Piece between a mixer's trigger and its switch, inside the grip.

- Datum: switch centre, z = 0 on the two handle bosses, positive toward the trigger. Screws, 2.9 mm, at (-9, -23.5) and (-2, 20).
- Switch: 21.5 x 28 x 15 mm, behind; ribs in the handle back it. Its 3.8 mm plunger stands at (0, -10).
- Return spring round the plunger: 6.6 mm bore, seated at z = 0, 11 mm long at rest.
- Trigger: hinged at y = -42, z = 12.5. It must stop after 7°, when its far edge is at y = 11.6, z = 2.9.
- Lock pin: slides along x in the trigger. Head 4 mm, neck 2.8 mm. Pushed in, the neck lies at x = 5.1 to 7.1. Its axis is at y = 2.6, z = 31.2 with the trigger squeezed, and must be held once the trigger lets back 1.7°, against about 13 N.
- Free room inside the trigger: x = 1 to 8.5.
- Dusty; 30,000 a year.

Five jobs meet here, so one moulding in PA6-GF30 V0, flame-retardant because it holds a 230 V switch, does them all: a 2 mm plate with two screw ears, a 6 mm deep pocket that locates the switch, a spring guide, a stop and a catch.

The guide is a tube, 6.2 mm outside at its top, that fits in the spring and leaves the plunger a bore of at least 4.2 mm. A cross rib, 1.8 mm thick, meets the trigger's edge at 7°.

The catch is a thin tongue standing up inside the trigger, on a thicker foot. It has a keyhole. The 4.7 mm eye lets the 4 mm head through when the trigger is fully squeezed, and a funnel guides it in. As the trigger lets back, the pin moves 1.4 mm into a 3 mm notch, which takes the neck but not the head. A second squeeze brings the head back to the eye.

The plate and pocket also shield the switch from dust entering at the trigger.

CAD program (CadQuery, mm):

```python
"""Lock base."""

import math
import cadquery as cq

PLAY = 0.3
DRAFT = 0.6
SMALL_HOLE = 3.2
SMALL_BOSS_D = 6.2
RIB = 1.8
GRIP_X = 126
DECK_Z = -42
DECK_T = 2
DECK_WALL = 1.5
DECK_EARS = [(135, 20.5), (128, 64)]
TRIGGER = [(24, -3), (55.5, -3), (55.5, 7), (50.5, 32), (40, 31.3), (27, 31.5), (23.5, 16)]
TRIGGER_WIDTH = 22
TAIL_R = 3
LOCK_AT = (42, 24)
PIVOT_Y = 2
PIVOT_Z = -29.5
SQUEEZE = 7
LOCK_NECK = 2.8
LOCK_BACK = 1.7
CATCH_X, CATCH_T, CATCH_WIDTH, CATCH_EYE = 6.1, 1.4, 9.4, 4.7
SWITCH = (21.5, 28, 15)
SWITCH_Y = 44
SWITCH_POCKET = 6
PLUNGER_Y = 34
PLUNGER_D = 3.8
SPRING_GUIDE = 6
TRIGGER_SPRING = (0.7, 8, 4.5, 19, 11)


def tan(degrees):
    return math.tan(math.radians(degrees))


def polar(r, degrees, about=(0, 0)):
    return about[0] + r * math.cos(math.radians(degrees)), about[1] + r * math.sin(math.radians(degrees))


def heading(a, b):
    return math.degrees(math.atan2(b[1] - a[1], b[0] - a[0]))


CENTRE = (0, 0)
BASE_SCREWS = [(-x, y) for x, y in DECK_EARS]


def post(x, y, d, z0, z1, draft=DRAFT):
    """A round post or hole, d across at z0, that widens toward z1 by the draft."""
    high = abs(z1 - z0)
    cone = cq.Solid.makeCone(
        d / 2, d / 2 + high * tan(draft), high, cq.Vector(x, y, z0), cq.Vector(0, 0, math.copysign(1, z1 - z0))
    )
    return cq.Workplane(obj=cone)


def rib(x, y, width, length, z0, z1, draft=DRAFT):
    """A block or pocket that has this size at z0 and widens toward z1 by the draft."""
    more = 2 * abs(z1 - z0) * tan(draft)
    return (
        cq.Workplane("XY", origin=(x, y, z0))
        .rect(width, length)
        .workplane(offset=z1 - z0)
        .rect(width + more, length + more)
        .loft(ruled=True)
    )


def deck(width, length, screws, origin):
    """A plate with an ear for each screw."""
    spots = [(x - origin[0], y - origin[1]) for x, y in screws]
    plate = cq.Workplane("XY").rect(width, length).extrude(-DECK_T)
    for x, y in spots:
        ear_d = SMALL_BOSS_D + 0.8
        ear = (
            cq.Workplane("XY")
            .center(x / 2, y / 2)
            .slot2D(math.hypot(x, y) + ear_d, ear_d, heading(CENTRE, (x, y)))
            .extrude(-DECK_T)
        )
        plate = plate.union(ear)
    holes = cq.Workplane("XY").pushPoints(spots).circle(SMALL_HOLE / 2).extrude(-DECK_T)
    return plate.cut(holes)


def over_base(point, angle):
    """Where a point of the squeezed trigger lies over the lock base: y and z."""
    return polar(math.hypot(*point), heading(CENTRE, point) - angle, (PIVOT_Y - SWITCH_Y, PIVOT_Z - DECK_Z))


def catch_eye():
    """A keyhole: the lock pin's head passes the funnel, and only its neck lodges in the notch."""
    eye, notch, back = over_base(LOCK_AT, SQUEEZE), over_base(LOCK_AT, SQUEEZE - LOCK_BACK), CATCH_X + CATCH_T / 2
    face = cq.Workplane("YZ", origin=(back + 0.1, 0, 0))
    funnel = cq.Solid.makeCone(
        CATCH_EYE / 2, CATCH_EYE / 2 + 1.6 * tan(35), 1.6, cq.Vector(back - 0.4, *eye), cq.Vector(-1, 0, 0)
    )
    return (
        face.moveTo(*eye).circle(CATCH_EYE / 2).extrude(-2.1)
        .union(face.moveTo(*notch).circle((LOCK_NECK + 0.2) / 2).extrude(-2.1))
        .union(cq.Workplane(obj=funnel))
    )


(y, z), (stop_y, stop_z) = over_base(LOCK_AT, SQUEEZE), over_base((TRIGGER[1][0] - 1.1, -TAIL_R), SQUEEZE)
width, length, plunger = SWITCH[0] + PLAY, SWITCH[1] + PLAY, (0, PLUNGER_Y - SWITCH_Y)
plate = deck(width + 2 * DECK_WALL, length + 2 * DECK_WALL, BASE_SCREWS, (-GRIP_X, SWITCH_Y))
catch = (
    rib(CATCH_X, y, CATCH_T - 0.1, CATCH_WIDTH, z + CATCH_WIDTH / 2, 0)
    .faces(">Z").edges(">Y").fillet(4)
    .cut(catch_eye())
)
result = (
    catch
    .union(rib(CATCH_X - 0.6, y, 3.4, CATCH_WIDTH + 0.6, z - CATCH_WIDTH / 2, 0))
    .union(plate)
    .union(rib(0, 0, width + 2 * DECK_WALL, length + 2 * DECK_WALL, -DECK_T, -DECK_T - SWITCH_POCKET, -1))
    .cut(rib(0, 0, width, length, -DECK_T, -DECK_T - SWITCH_POCKET, 2))
    .union(rib(0, stop_y, TRIGGER_WIDTH - 2, RIB, stop_z, 0))
    .union(post(*plunger, PLUNGER_D + 2.4, SPRING_GUIDE, 0))
    .cut(post(*plunger, PLUNGER_D + PLAY, TRIGGER_SPRING[4], -DECK_T))
)
```
